- This pin is the nut of a clamp: an M6 × 1 screw of A4-80 stainless, with an anti-galling coat, pulls it, and it pulls a strap loop.
- Measured from the pin's axis at mid-length, the loop has a 12.8 mm bore and is 20 mm wide. Both its walls have a window 6.8 mm wide for the screw, so the pin bears only beyond 3.4 mm either side of the middle.
- The loop's edges are pinched in to 5.0 mm from the axis at the edge faces, receding at 45°. They must hold the pin without stopping it from turning.
- The screw crosses the axis squarely and runs on through, up to 24 mm beyond the pin if the clamp is closed empty.
- With the screw out, the pin can turn right round, and the fitter cannot see which way it faces.
- Pull 5 kN; up to 600 °C; road salt.
- 200,000 needed a year.

Since the fitter may meet either side of the pin, both must accept the screw. The M6 hole is therefore tapped right through and countersunk to 8 mm at both mouths, wide enough for a lead-in all the way round on the curved surface. A through hole also lets the tap run out and the screw pass. It leaves 10.5 mm of thread, 1.75 times the screw's diameter.

The pin is parted from cold-drawn stainless 304 bar, 12.5 mm in diameter, so it turns in the loop with 0.3 mm of play. Bending at the hole is about 2500 × 4.2 / 60 = 175 MPa, against a cold proof stress of 380 MPa. That margin is for the cold clamp only. At 600 °C soft 304 yields at about 100 MPa and creeps, and the strength gained by cold drawing fades, so the pin may slowly bend and the pull drop. Before the steel is settled, tightened clamps must be held at 600 °C and the pull that is left measured.

It is 19.4 mm long with 1.3 mm chamfers. The pinched edges reach over these chamfers and keep the pin in, but do not touch it while it sits in the middle of the loop.

CAD program (FreeCAD, mm):

```python
"""Threaded trunnion."""

import FreeCAD as App
import Part
from FreeCAD import Vector

PIN_D = 12.5
PIN_L = 19.4  # short enough to bear on its loop and miss the pinches
PIN_CHAMFER = 1.3
PIP_D = 1.5  # on the parted end
PIP_H = 0.1
LEAD_IN_D = 8  # countersink at both mouths of the thread, wide enough to run all round them
SCREW_D = 6


def make_pin():
    """The pin before its hole is made, along z."""
    pin = Part.makeCylinder(PIN_D / 2, PIN_L, Vector(0, 0, -PIN_L / 2))
    rims = [e for e in pin.Edges if isinstance(e.Curve, Part.Circle)]
    pin = pin.makeChamfer(PIN_CHAMFER, rims)
    pip = Part.makeCylinder(PIP_D / 2, PIP_H, Vector(0, 0, -PIN_L / 2), Vector(0, 0, -1))
    return pin.fuse(pip)


def make_lead_in(side):
    """A 90 degree countersink on the +x (1) or -x (-1) side, run 1 mm out past the pin."""
    r = LEAD_IN_D / 2 + 1
    tip = Vector(side * (PIN_D / 2 + 1 - r), 0, 0)
    return Part.makeCone(0, r, r, tip, Vector(side, 0, 0))


hole = Part.makeCylinder(SCREW_D / 2, 2 * PIN_D, Vector(-PIN_D, 0, 0), Vector(1, 0, 0))

trunnion = make_pin().cut(hole)  # tapped ISO M6 x 1
trunnion = trunnion.cut(make_lead_in(1)).cut(make_lead_in(-1))

result = trunnion.removeSplitter()
Part.show(result)
```
